- Gives a rubber curtain something to hang on, at the front and at the rear edge of a mower deck.
- Deck: 4 mm steel plate, 850 mm wide. Both edges are arcs of 760 mm radius. The part hangs from its underside.
- Curtain: 4 mm rubber sheet, laid against the outside and held with M5 bolts. The longest hangs 183 mm and weighs 0.7 kg; brush drags on it.
- At the front, steel ribs stand behind the edge at 40, 120, 200, 280 and 360 mm to each side of the middle. The nearest tips are 10 mm inside the edge.
- Flying cuttings, stones, water.
- Two per mower, 800 a year.

The rubber should hang straight down just outside the deck's edge, so this is a strip rolled to 760 mm outside radius and welded under the plate. It spans 66 degrees, 828 mm across, which stays inside the 850 mm deck.

S235 sheet 3 mm thick is easy to roll and weld, and leaves about 7 mm to the nearest ribs. At 36 mm high it also stiffens the plate's free edge.

Eleven 5.5 mm holes lie 20 mm below the plate, 6 degrees or 80 mm apart. So close together, they keep soft rubber from gaping between the bolts. One hole is in the middle, so the nuts fall between the front ribs.

The laser cuts outline and holes in the flat blank. Its edges are brushed 0.3 mm before rolling, so they don't cut the rubber and the paint holds on them. One shape serves front and rear.

The model, in build123d:

```python
"""Deck rim."""

from build123d import *

CLEAR = {3: 3.4, 4: 4.5, 5: 5.5, 6: 6.6, 8: 9, 10: 11, 12: 13, 16: 17}  # clearance holes, by thread
EDGE_BREAK = 0.3  # pieces that are too large for the tumbler have their cut edges brushed
DECK_ARC_R = 760
RIM_SHEET, RIM_H, RIM_SPAN = 3, 36, 66  # the span is in degrees
SKIRT_BOLTS = 11
SKIRT_BOLT_DOWN = 20
SKIRT_ANGLES = [RIM_SPAN * ((k + 0.5) / SKIRT_BOLTS - 0.5) for k in range(SKIRT_BOLTS)]
CUT = Mode.SUBTRACT


def outline(plane, points):
    with BuildSketch(plane) as shape:
        Polygon(*points, align=None)
    return shape.sketch


def break_edges(builder, t, size):
    """Chamfers the outline, slots and large holes of a sheet piece, t thick, on both its sides. Size 0 leaves them as the laser cuts them."""
    sides = [f for f in builder.faces() if all(abs(e.length - t) > 0.01 for e in f.edges())]
    edges = [e for f in sides for wire in f.wires() if len(wire.edges()) > 2 or wire.length > 100 for e in wire.edges()]
    if size:
        chamfer([e for e in edges if edges.count(e) == 1], size)


def rolled_strip(inside, t, high, span, hole=0, notches=()):
    """Hangs under z = 0, centred on +x; hole is the size of the skirt's bolt holes; notches in its lower edge are (way, degrees, height)."""

    def section(start, up, more):
        return outline(Plane.XZ.rotated((0, 0, start)), [(inside - more, -high), (inside + t + more, -high), (inside + t + more, up - high), (inside - more, up - high)])

    with BuildPart() as strip:
        revolve(section(-span / 2, high, 0), Axis.Z, span)
        for way, wide, up in notches:
            revolve(section(way - wide / 2, up, t), Axis.Z, wide, mode=CUT)
        if hole:
            with Locations(*[Rot(Z=a) * Pos(inside, 0, -SKIRT_BOLT_DOWN) * Rot(Y=90) for a in SKIRT_ANGLES]):
                Cylinder(hole / 2, 4 * t, mode=CUT)
    return strip.part


with BuildPart() as rim:
    add(rolled_strip(DECK_ARC_R - RIM_SHEET, RIM_SHEET, RIM_H, RIM_SPAN, CLEAR[5]))
    break_edges(rim, RIM_SHEET, EDGE_BREAK)

result = rim.part
```
